On the outer side of a robot's link arm there is an opening through which the elbow's screws are tightened. It has to be closed afterwards.
- The opening is round and up to 192 mm across at its mouth, in a machined aluminium boss 230 across.
- Six M6 threads, 10 deep, lie evenly on a 212 mm circle in that boss.
- Nothing inside reaches the opening's mouth. The room behind is dry.
- A knee or a tool may push with 500 N at the middle; the cover should give less than 0.5 mm.
- Workshop dust and splashes. It shows, so it takes the arm's colour.
- It comes off only for work on the elbow. 1,000 a year.

A flat disc does this job. A pressed or dished cover could be thinner, but it needs a tool, and 1,000 a year don't pay for one. I laser-cut it from S235 with its six 6.6 mm holes and paint it.

The disc is 230 mm across, flush with the boss, so it rests on a land of 19 mm and leaves 5.7 mm of metal outside each hole.

The push at the middle sets the thickness. It presses the disc on to the opening's edge, so I take it as a plate resting on a 192 mm circle. 4 mm gives 0.19 mm under 500 N, at about 100 MPa under the point of a tool. Deflection goes with the cube of thickness, so 3 mm would give 0.45 mm and still meet the limit, but only just, and at about 185 MPa where S235 yields at 235. I keep 4 mm for the margin; it costs 0.3 kg.

CAD program (OpenSCAD, mm):

```openscad
// Elbow cover.

$fn = 96;

CLEAR_M6 = 6.6;
opening = 188;  // diameter of the opening opposite the flange
COVER_RIM = 20;
COVER_T = 4;
screws = 6;
eps = 0.01;


module ring(pcd, count, first = 0) {
    for (k = [0 : count - 1])
        rotate([0, 0, first + 360 * k / count])
            translate([pcd / 2, 0, 0])
                children();
}


difference() {
    cylinder(d = opening + 2 * COVER_RIM + 2, h = COVER_T, $fn = 360);

    ring(opening + COVER_RIM + 4, screws, 30)
        translate([0, 0, -eps])
            cylinder(d = CLEAR_M6, h = COVER_T + 2 * eps);
}
```
